Bearing for the main pivots of a small robot hand. One is pressed into each side of a joint's aluminium inner part, which turns on a hardened, greased 3 mm steel pin between the cheeks of a fork.

Requirements:
- Seat: a 4.00 mm reamed hole with a small countersink. The thinnest wall it goes into is 2.05 mm, and nothing may stand through on the far side.
- The narrowest gap between that wall and the fork's cheek is 0.35 mm on each side. The bush must keep the two aluminium faces apart there.
- Radial load: 230 N on each bush when the drive stalls, and about 310 N when the thumb is pushed sideways, with slow swings of up to 85 degrees.
- Play on the pin must stay within a few hundredths of a millimetre, because it shows at the fingertip.
- Indoor use, with grease at assembly only.
- 14 in each hand, 14,000 a year.

Slow swings under high pressure suit phosphor bronze on hardened steel. With 2 mm of bore length the pressure is 310 N / (3 × 2 mm) = 52 MPa at worst. The length comes from the thinnest wall: 2 mm stays just inside 2.05 mm.

A plain sleeve would leave the aluminium faces to rub on the fork, so the bush has a collar, 5 mm across and 0.3 mm thick. It stops the pressing at the right depth and serves as the thrust face, with 0.05 mm left to the cheek.

The outside is 4.02 mm, for 0.02 mm of interference in the seat, and its inner end tapers to start straight. The bore of the loose bush is 2.9 mm, flared at the collar so that the pin finds its way in. All of it is round about one axis, so it is turned from bar.

Once both bushes of a joint are pressed in, they are reamed in line to 3.02 mm. A loose bush with its 3.02 mm bore already in it would miss the running fit: the interference closes the bore by about 0.01 mm, half the play on a 3 mm pin, and with the tolerances of seat and pin the joint could bind.

The part in OpenSCAD (millimetres):

```openscad
// Bush. Pressed home to its collar, which is the joint's thrust face.

$fn = 96;

PIVOT_D = 3;
PLAY = 0.02;
PRESS = 0.02;
REAMING = 0.12;  // left in the loose bore; both bushes of a joint are reamed in line to PIVOT_D + PLAY once pressed in
LEAD_IN = 0.3;
BUSH_D = 4;
BUSH_L = 2;
COLLAR_D = 5;
COLLAR_T = 0.3;

r = (BUSH_D + PRESS) / 2;
bore = (PIVOT_D + PLAY - REAMING) / 2;

rotate_extrude()
    polygon([
        [bore, 0],
        [bore + LEAD_IN, -COLLAR_T],
        [COLLAR_D / 2, -COLLAR_T],
        [COLLAR_D / 2, 0],
        [r, 0],
        [r, BUSH_L - LEAD_IN],
        [r - 0.15, BUSH_L],
        [bore, BUSH_L]
    ]);
```
